This closes the outer end of a turning wheel hub, carries one of its two bearings and holds a sensing magnet on the axis; 20,000 a year. Measured from the hub's end face: the bearing, 37 mm across and 9 mm wide, starts 6.5 mm inboard and takes 411 N while its outer ring turns. The magnet sits in a bush 14 mm across and 2.5 mm thick, whose inner face lies 8 mm outboard, and a fixed circuit board, 19 mm across, reaches 6.6 mm outboard at its screw heads. A second fixed board, with its plugs, lies between 23 and 46 mm radius and reaches 5.3 mm outboard. The hub offers a 117 mm bore free for 3.5 mm of its depth, six M4 threads on a 125 mm circle and a 2.5 mm pin at 61 mm radius, midway between screws, standing out 2.5 mm. The cover may reach 16 mm outboard, inside a tyre recess 136.4 mm across, and must keep jets of water out. Service staff must be able to pull it off.

Bearing, magnet and spigot must share one axis, so a single A380 die casting carries all three seats, turned after casting. A domed centre 12.5 mm high makes room for both boards; six ribs tie the bearing's boss to the dome.

The outer ring turns under its load and would creep in a loose seat, so the seat is 0.03 mm tight and takes retaining compound. Beyond it a 33 mm pocket ends 8.5 mm outboard, 1.9 mm clear of the screw heads. A 14 mm recess, 2 mm deeper, centres the bush and leaves 2 mm of closed wall outside it.

The spigot carries the wheel's load into the hub, and a groove 0.75 mm deep squeezes a 1 mm O-ring by 25%. Screw heads sink flush into the 5 mm flange. A blind hole for the pin fixes the magnet's angle. Two screw holes are tapped M5, so that jacking screws can push the cover off against grub screws in the hub's threads.

The model, in CadQuery:

```python
"""Outer cover."""

import math
import cadquery as cq

DRAFT = 1.5  # of cast and moulded walls
LEAD_IN = 0.5
EDGE = 0.3
SEAT_GRIP = 0.03
COVER_R = 68
FLANGE_T = 5
COVER_H = 12.5
DOME_TOP_R, DOME_FOOT_R, DOME_BLEND, FOOT_BLEND = 43.5, 50, 3, 4
SCREWS = 6
SCREW_R = 62.5
SCREW_HEAD_H = 2.8
SCREW_HOLE = 4.5
COUNTERBORE = 8
JACK_D, JACK_ANGLES = 5, (0, 180)  # two holes of the outer cover are tapped M5, to draw it off
DOWEL_D = 2.5
DOWEL_PLAY = 0.1
DOWEL_R = 61
DOWEL_ANGLE = 30
DOWEL_COVER_DEPTH = 3
DOME_WALL, FLANGE_WALL, CONE_WALL, FILLET = 3, 2.5, 3.6, 1.5  # cone wall taken across the axis
SPIGOT_L, SPIGOT_WALL, SPIGOT_PLAY = 3.3, 3.5, 0.03
GLAND_Z = -0.8
GLAND_W = 1.3
GLAND_DEPTH = 0.75
RIB_T, RIB_H, RIB_END_H, RIB_FILLET, BOSS_WALL = 2.5, 2.5, 1.2, 0.8, 3
RING_HALF = 18.5
OUTER_BORE = 117
BEARING = (20, 37, 9)
OUTER_BEARING_Z = 12
POCKET_D, POCKET_FLOOR = 33, 8.5  # room for the encoder in the outer cover
BUSH_D = 14
BUSH_FLOOR = 10.5


def lean(depth, draft=DRAFT):
    return depth * math.tan(math.radians(draft))


def polar(r, angle):
    return r * math.cos(math.radians(angle)), r * math.sin(math.radians(angle))


def outline(*corners):
    """A sketch through corners (x, y), or (x, y, radius) where it is rounded."""
    points = [corner[:2] for corner in corners]
    sketch = cq.Sketch().polygon(points + points[:1])
    for x, y, radius in (corner for corner in corners if len(corner) == 3):
        sketch = sketch.reset().vertices(cq.selectors.NearestToPointSelector((x, y, 0))).fillet(radius)
    return sketch.reset()


def section(*corners):
    """Half a section through the axle, corners as (r, z)."""
    return cq.Workplane("XZ").placeSketch(outline(*corners))


def across_x(*corners):
    """A section square to the x axis, corners as (z, y)."""
    return cq.Workplane("YZ").placeSketch(outline(*[(y, z, *radius) for z, y, *radius in corners]))


def mirrored(corners):
    return [(x, -y, *radius) for x, y, *radius in reversed(corners)]


def dowel_hole(d, depth):
    """A blind hole from z = 0 downward, with its drill's point."""
    return section(
        (0, 0), (d / 2 + EDGE, 0), (d / 2, -EDGE), (d / 2, -depth), (0, -depth - lean(d / 2, 20))
    ).revolve(360, (0, 0, 0), (0, 1, 0))


def cover(bore, boss_r, boss_end, centre):
    """Flange, spigot, dome, ribs and bearing boss. centre: the corners from the boss's end through its bore up to the dome."""
    spigot, ceiling, ledge = (bore - SPIGOT_PLAY) / 2, COVER_H - DOME_WALL, FLANGE_T - FLANGE_WALL
    gland, skirt = bore / 2 - GLAND_DEPTH, bore / 2 - SPIGOT_WALL

    def cone(z):
        return DOME_TOP_R - CONE_WALL + (COVER_H - z) * (DOME_FOOT_R - DOME_TOP_R) / (COVER_H - FLANGE_T)

    flank = [(ceiling + 0.5, RIB_T + 1), (ceiling, RIB_T + 1), (ceiling, RIB_T / 2 + lean(RIB_H, 3 * DRAFT), RIB_FILLET), (ceiling - RIB_H, RIB_T / 2)]
    rib = across_x(*flank, *mirrored(flank)).extrude(cone(ceiling) + 2).intersect(
        section((boss_r - 1, COVER_H), (boss_r - 1, ceiling - RIB_H), (cone(ceiling) + 2, ceiling - RIB_END_H), (cone(ceiling) + 2, COVER_H))
        .extrude(2 * RIB_T, both=True)
    )

    part = section(
        (DOME_TOP_R, COVER_H, DOME_BLEND), (DOME_FOOT_R, FLANGE_T, FOOT_BLEND),
        (COVER_R - EDGE, FLANGE_T), (COVER_R, FLANGE_T - EDGE), (COVER_R, EDGE), (COVER_R - EDGE, 0),
        (spigot, 0), (spigot, GLAND_Z), (gland, GLAND_Z), (gland, GLAND_Z - GLAND_W), (spigot, GLAND_Z - GLAND_W),
        (spigot, EDGE - SPIGOT_L), (spigot - EDGE, -SPIGOT_L), (skirt, -SPIGOT_L),
        (skirt - lean(SPIGOT_L + ledge, 2 * DRAFT), ledge, FILLET), (cone(ledge), ledge, FOOT_BLEND), (cone(ceiling), ceiling, FILLET),
        (boss_r + lean(ceiling - boss_end), ceiling, FILLET), (boss_r, boss_end), *centre
    ).revolve(360, (0, 0, 0), (0, 1, 0))
    for i in range(SCREWS):
        part = part.union(rib.rotate((0, 0, 0), (0, 0, 1), i * 360 / SCREWS))
    return (
        part.copyWorkplane(cq.Workplane("XY", origin=(0, 0, FLANGE_T)))
        .polarArray(SCREW_R, 0, 360, SCREWS)
        .cboreHole(SCREW_HOLE, COUNTERBORE, SCREW_HEAD_H, FLANGE_T)
    )


BEARING_SEAT_D = BEARING[1] - SEAT_GRIP
OUTER_BOSS_END = OUTER_BEARING_Z - RING_HALF
OUTER_SHOULDER = OUTER_BOSS_END + BEARING[2]

seat, pocket = BEARING_SEAT_D / 2, POCKET_D / 2
outer = cover(OUTER_BORE, seat + BOSS_WALL, OUTER_BOSS_END, [
    (seat + LEAD_IN, OUTER_BOSS_END), (seat, OUTER_BOSS_END + LEAD_IN), (seat, OUTER_SHOULDER), (pocket, OUTER_SHOULDER),
    (pocket - lean(POCKET_FLOOR - OUTER_SHOULDER, 2 * DRAFT), POCKET_FLOOR, FILLET),
    (BUSH_D / 2 + EDGE, POCKET_FLOOR), (BUSH_D / 2, POCKET_FLOOR + EDGE), (BUSH_D / 2, BUSH_FLOOR), (0, BUSH_FLOOR), (0, COVER_H)])
outer = (
    outer.copyWorkplane(cq.Workplane("XY", origin=(0, 0, FLANGE_T)))
    .pushPoints([polar(SCREW_R, angle) for angle in JACK_ANGLES])
    .hole(JACK_D, FLANGE_T)
)
outer = outer.cut(
    dowel_hole(DOWEL_D + DOWEL_PLAY, DOWEL_COVER_DEPTH)
    .rotate((0, 0, 0), (1, 0, 0), 180)
    .translate((*polar(DOWEL_R, DOWEL_ANGLE), 0))
)

result = outer
```
